Three of these join the hub of a print head stand to its feet. Measured from the pole's axis and the floor, the steel hub is 68 mm across and spans heights from 137 to 233 mm, and the steel foot boss is 22 mm across, stands 245 mm out and spans 85 to 149 mm. When a case hits the head, one foot sees up to 180 N upright and about 45 N sideways at the floor; 600 are needed a year, for dry indoor use.

The leg must carry 180 N over the 211 mm from foot axis to hub, and it is needed 600 times a year, so it should be one cut and no more. A flat plate on edge does that: 4.76 mm mild steel, cut by laser, welded at both ends and powder coated with the stand.

It is 88 mm high at the hub and 56 mm at the boss, 4 mm short of each neighbour's ends, which leaves a ledge for the weld to run round. Upright bending at the hub is 38 N m on 4.76 x 88² / 6 = 6,140 mm³, only 6 MPa.

The sideways load sets the thickness. There, 45 N gives 9.5 N m on 88 x 4.76² / 6 = 332 mm³, or 29 MPa, and its lever of 185 mm up from the floor twists the plate with another 13 MPa of shear. That is safe, but sideways is the leg's soft direction.

The part in FreeCAD (millimetres):

```python
"""Tripod leg. x runs out from the pole's axis, y up from the floor."""

import FreeCAD as App
import Part
from FreeCAD import Vector

PLATE_5 = 4.76
HUB_D = 68
HUB_L = 96
HUB_Z = 137
FOOT_CIRCLE = 490
LEG_INSET = 4
BOSS_D = 22
BOSS_L = 64
BOSS_Z = 85

root, tip = HUB_D / 2, (FOOT_CIRCLE - BOSS_D) / 2
outline = Part.makePolygon([
    Vector(root, HUB_Z + LEG_INSET, 0),
    Vector(tip, BOSS_Z + LEG_INSET, 0),
    Vector(tip, BOSS_Z + BOSS_L - LEG_INSET, 0),
    Vector(root, HUB_Z + HUB_L - LEG_INSET, 0),
    Vector(root, HUB_Z + LEG_INSET, 0),
])

result = Part.Face(outline).extrude(Vector(0, 0, PLATE_5))
Part.show(result)
```
